This part carries the crankshaft and columns of a small model steam engine, and stands on a 54 x 64 mm brass sole plate. From the centre of its underside, with x along the shaft, the shaft axis lies 38 mm up. Two bearings at x = ±15 have feet 8 mm wide and 25 mm long, 8 mm below the axis, each held by M2 screws at y = ±9 that reach 4 mm down. Four columns with M3 studs, 4.5 mm long, stand at (±14.5, ±16) on the same level. The crank sweeps an 18 mm radius within x = ±7, eccentrics sweep 15.2 mm from x = -22 outwards, and a flywheel of 18 mm radius starts at x = 26.5. Steam pulls or pushes between columns and bearings with 48 N. Hot condensate drips on it. The whole engine may weigh 850 g, and 50 are needed a year.

The crank dips below the bearings' feet, so the bed has to be two strips with an open slot between them. I make the slot 20 mm wide, which leaves 3 mm beside the crank.

The walls lean from a 53 x 63 mm foot to a 40 x 52 mm top. The wide foot keeps the engine steady, and the lean takes the side wall about 0.7 mm clear of the eccentrics at their lowest point. An upright wall on this foot would hit them.

A solid block would weigh about 0.65 kg, so the part is a hollow investment casting in brass CC754S. The walls are 1.8 mm. Under the strips the metal thickens to 4.5 mm, enough for the full length of the M3 studs, and the inside edges below that have 0.8 mm radii for the casting. The inside corners of the steps beside the slot are still drawn sharp, and need the same 0.8 mm before the pattern is made. The bed is milled after casting, then drilled and tapped, so that bearings and columns share one flat face.

The model, in CadQuery:

```python
"""Base."""

import cadquery as cq

M2 = 2
M3 = 3
FOOT_X, FOOT_Y, BED_X, BED_Y, BASE_H = 53, 63, 40, 52, 30
BASE_WALL, STRIP_T, PIT_X = 1.8, 1.5, 20  # walls and bed strips are one casting, without seams
PAD_T, PAD_SETBACK, CAST_R = 4.5, 1.5, 0.8  # the bed is thicker where it is tapped
BEARING_X = 15
BEARING_SCREW_Y = 9
COLUMN_X = 14.5
COLUMN_Y = 16
COLUMNS = [(sx * COLUMN_X, sy * COLUMN_Y) for sx in (-1, 1) for sy in (-1, 1)]
BEARING_SCREWS = [(sx * BEARING_X, sy * BEARING_SCREW_Y) for sx in (-1, 1) for sy in (-1, 1)]
UP = (True, True, False)


def taper(inset):
    """The base's leaning walls, up to the underside of the bed strips."""
    return (
        cq.Workplane("XY")
        .rect(FOOT_X - 2 * inset, FOOT_Y - 2 * inset)
        .workplane(offset=BASE_H - STRIP_T)
        .rect(BED_X - 2 * inset, BED_Y - 2 * inset)
        .loft(ruled=True)
    )


def base_casting():
    pit = taper(BASE_WALL).intersect(
        cq.Workplane("XY").box(PIT_X + 2 * PAD_SETBACK, FOOT_Y, BASE_H, centered=UP)
    )
    hollow = (
        taper(BASE_WALL)
        .intersect(cq.Workplane("XY").box(FOOT_X, FOOT_Y, BASE_H - PAD_T, centered=UP))
        .edges("not <Z")
        .fillet(CAST_R)
        .union(pit)
    )
    strips = (
        cq.Workplane("XY", origin=(0, 0, BASE_H - STRIP_T))
        .rarray((BED_X + PIT_X) / 2, 1, 2, 1)
        .box((BED_X - PIT_X) / 2, BED_Y, STRIP_T, centered=UP)
    )
    return taper(0).union(strips).cut(hollow)


base = base_casting()
for d, places in ((M3, COLUMNS), (M2, BEARING_SCREWS)):
    base = (
        base.faces(">Z")
        .workplane(origin=(0, 0, BASE_H))
        .pushPoints(places)
        .hole(d, PAD_T)
    )

result = base
```
